Input gear of a servo reducer, carried on the end of a steel hub. Datum: the hub's end face, positive away from the hub.

- Mating gears: module 0.7, 20° pressure angle, made for a pinion of 21 teeth with a profile shift of +0.3. They run from 1.5 to 7.5 mm.
- Thin the teeth by 0.04 mm for backlash.
- Nothing may pass 13.5 mm.
- Hub: 12.00 mm bore, 8 mm deep, in a nose 23.5 mm across.
- Peak torque 1.9 N m in both directions, up to 4,500 rpm, in grease.
- The joint must not slip and needs no dismantling.
- 50,000 a year.

The mating gears fix the teeth; what remains is how to hold and harden them. The tip circle is 16.5 mm and the root circle 13.4. A solid shank of 12.03 mm lies below the root, so the hob runs out freely and the step forms a shoulder against the hub.

The shank is 7.5 mm long and pressed in. With 0.03 mm of interference the pressure is about 190 MPa. Over about 6 mm of full contact, at a friction of 0.12, that holds about 31 N m.

The teeth are 8.8 mm long and overlap the mating gears at both ends. At peak the tangential tooth force is 1.9/0.00735 = 258 N, which bends a tooth to about 186 MPa over the 6 mm mesh. Case-hardened 16MnCr5 carries that and resists wear. The blank is turned, hobbed and hardened, then the shank is ground for its fit.

The model, in CadQuery:

```python
"""Pinion. Z runs along its axis, away from the hub; the hub's end face, zero in the brief, lies at z = 38.5 (NOSE_END)."""

import math
import cadquery as cq

LEAD_IN = 0.4  # the shank's lead-in taper is half this deep and twice this long
NOSE_END = 38.5
MODULE, PINION_TEETH, PRESSURE_ANGLE, PROFILE_SHIFT, BACKLASH = 0.7, 21, 20, 0.3, 0.04
PINION_D = MODULE * (PINION_TEETH + 2 + 2 * PROFILE_SHIFT)
PINION_END, PINION_EDGE = 47.3, 0.4
PINION_SHANK_D = 12.03
PINION_SHANK_L = 7.5


def polar(r, degrees):
    return r * math.cos(math.radians(degrees)), r * math.sin(math.radians(degrees))


def slope(degrees):
    return math.tan(math.radians(degrees))


def turned(points):
    """Half section (radius, z), to be revolved about Z."""
    return cq.Workplane("XZ").polyline(points).close()


def tooth_gap():
    """The space between two involute teeth, about +X."""
    pitch_r = MODULE * PINION_TEETH / 2
    base_r, root_r = pitch_r * math.cos(math.radians(PRESSURE_ANGLE)), pitch_r - (1.25 - PROFILE_SHIFT) * MODULE
    thinning = BACKLASH / 2 - PROFILE_SHIFT * MODULE * slope(PRESSURE_ANGLE)
    involute = lambda r: math.degrees(math.tan(a := math.acos(base_r / r)) - a)
    half = lambda r: 90 / PINION_TEETH + math.degrees(thinning / pitch_r) + involute(r) - involute(pitch_r)
    radii = [base_r + (PINION_D / 2 + MODULE / 4 - base_r) * k / 5 for k in range(6)]
    flank = [polar(r, half(r)) for r in radii]
    opposite = [(x, -y) for x, y in reversed(flank)]
    return (
        cq.Workplane("XY", origin=(0, 0, NOSE_END))
        .moveTo(*flank[0])
        .spline(flank[1:], includeCurrent=True)
        .lineTo(*opposite[0])
        .spline(opposite[1:], includeCurrent=True)
        .threePointArc((root_r, 0), flank[0])
        .close()
    )


def pinion_outline():
    """(radius, z) of the pinion's blank, from its shank to its tip."""
    start = NOSE_END - PINION_SHANK_L
    return [(PINION_SHANK_D / 2 - LEAD_IN / 2, start), (PINION_SHANK_D / 2, start + 2 * LEAD_IN), (PINION_SHANK_D / 2, NOSE_END), (PINION_D / 2, NOSE_END),
            (PINION_D / 2, PINION_END - PINION_EDGE), (PINION_D / 2 - PINION_EDGE, PINION_END)]


blank = turned([(0, NOSE_END - PINION_SHANK_L), *pinion_outline(), (0, PINION_END)]).revolve(360, (0, 0, 0), (0, 1, 0))

gap = tooth_gap().extrude(PINION_END - NOSE_END).val()
gaps = (
    cq.Workplane("XY")
    .polarArray(0, 180 / PINION_TEETH, 360, PINION_TEETH)
    .eachpoint(lambda loc: gap.moved(loc), True)
)

result = blank.cut(gaps)
```
